A helper must be able to take the shin support off a leg exoskeleton by hand, and this part is the fixed half of that joint on the left leg. Take the inner edge of the leg bone's front face as the datum, at the support's height. The bone is 21 mm wide, with M6 threads 7 mm outward, 19 above and 19 below. The leg's cover reaches 24 mm forward of the face and has an opening 56 high and 21 wide, from 0.8 mm inward of the datum to 20.2 outward. The support ends in a tang of 19.9 x 23.9 mm, the longer side upright. It's centred 26 mm outward and runs from 60 to 29 mm in front of the face. An upright 8 mm thumb screw crosses it 45 mm in front. The shin pushes forward with 1,220 N, 105 mm inward of the tang. One is made a year.

The shin's push turns the tang sideways with 1,220 × 0.105 = 128 N m, which a clamp or a single screw would hold badly. So the tang lies in a closed pocket of 20 x 24 mm, 32 deep. Its side walls, flat over 15 mm between the rounded corners, take this at about 53 MPa at the most loaded edge, and the thumb screw only stops the tang from sliding out. The screw passes an 8.2 mm hole above the pocket and is threaded M8 below it.

The pocket's block is 43 wide and 54 high and starts 26 mm in front of the bone, clear of the cover. A neck of 20 x 54 goes back through the opening. Two M6 screws are sunk deep into the block, so that short ones reach the bone. The neck tips about its outer edge, 13 mm from the screws, and each then takes 4.6 kN. That's high but below an M6's preload. It's milled from 7075 in outline, all but the step beside the neck, then stood up for pocket and bolt holes. The step is milled last, with the neck upward, so that the cutter's end leaves its inner corner sharp. A cutter long enough for the 54 mm outline would leave a radius of about 5 there, which would run into the cover.

CAD program (build123d, mm):

```python
"""Left shin socket. X points outward, Y to the back and Z up; the brief's datum lies at X 184, Y -25, Z 0."""

from build123d import *

CLEAR = {2.5: 2.9, 3: 3.4, 4: 4.5, 5: 5.5, 6: 6.6, 8: 9}
SHANK_W = 50
BAR_H = 24
TANG_IN = 200
TANG_OUT = 220
TANG_R = 4.5
SOCKET_IN, SOCKET_OUT, SOCKET_FRONT, SOCKET_BACK, SOCKET_H, SOCKET_BOLT, SOCKET_BOLT_X = 184, 227, -85, -51, 54, 19, 191
RELEASE_AT = (210, -70)
LOW = (Align.CENTER, Align.CENTER, Align.MIN)
CUT = Mode.SUBTRACT
ALONG_Y = Plane.ZX


def posts(points, d, z0, z1, mode=Mode.ADD, on=Plane.XY):
    with Locations(*[on.location * Pos(x, y, min(z0, z1)) for x, y in points]):
        Cylinder(d / 2, abs(z1 - z0), align=LOW, mode=mode)


def holes(points, d, z0, z1, on=Plane.XY):
    posts(points, d, z0, z1, CUT, on)


def block(x0, x1, y0, y1, z0, z1, r=0, mode=Mode.ADD, on=Plane.XY):
    slab(outline([(x0, y0, r), (x1, y0, r), (x1, y1, r), (x0, y1, r)]), z0, z1, mode, on)


def slab(sketch, z0, z1, mode=Mode.ADD, on=Plane.XY):
    extrude(on.location * Pos(0, 0, min(z0, z1)) * sketch, abs(z1 - z0), dir=on.z_dir, mode=mode)


def nearest(sketch, x, y):
    return sketch.vertices().sort_by_distance((x, y, 0))[0]


def outline(corners):
    """A polygon; a third number rounds that corner."""
    with BuildSketch() as sketch:
        with BuildLine():
            Polyline(*[c[:2] for c in corners], close=True)
        make_face()
        for x, y, *r in corners:
            if r and r[0]:
                fillet(nearest(sketch, x, y), r[0])
    return sketch.sketch


def handed(part, side, about=Plane.XZ, lying=Location()):
    """The left piece as it is, or mirrored for the right side."""
    with BuildPart() as piece:
        add(lying * (part if side > 0 else mirror(part, about, mode=Mode.PRIVATE)))
    return piece.part


SOCKET_BOLTS = [(way * SOCKET_BOLT, SOCKET_BOLT_X) for way in (-1, 1)]
SOCKET_FLOOR = SOCKET_BACK - 2
SOCKET_ROUND = 6
SOCKET_SEAT = -47
SOCKET_NECK = 20
side = 1

half, neck = SOCKET_H / 2, SOCKET_IN + SOCKET_NECK
with BuildPart() as socket:
    slab(outline([(SOCKET_IN, SOCKET_FRONT), (SOCKET_OUT, SOCKET_FRONT, SOCKET_ROUND), (SOCKET_OUT, SOCKET_BACK), (neck, SOCKET_BACK), (neck, -SHANK_W / 2), (SOCKET_IN, -SHANK_W / 2)]), -half, half)
    block(-BAR_H / 2, BAR_H / 2, TANG_IN, TANG_OUT, SOCKET_FRONT, SOCKET_FLOOR, TANG_R, CUT, ALONG_Y)
    holes(SOCKET_BOLTS, CLEAR[6], SOCKET_FRONT, 0, ALONG_Y)
    holes(SOCKET_BOLTS, 11, SOCKET_FRONT, SOCKET_SEAT, ALONG_Y)
    holes([RELEASE_AT], 8.2, 0, half)
    holes([RELEASE_AT], 8, -half, 0)

result = handed(socket.part, side, Plane.XY)
```
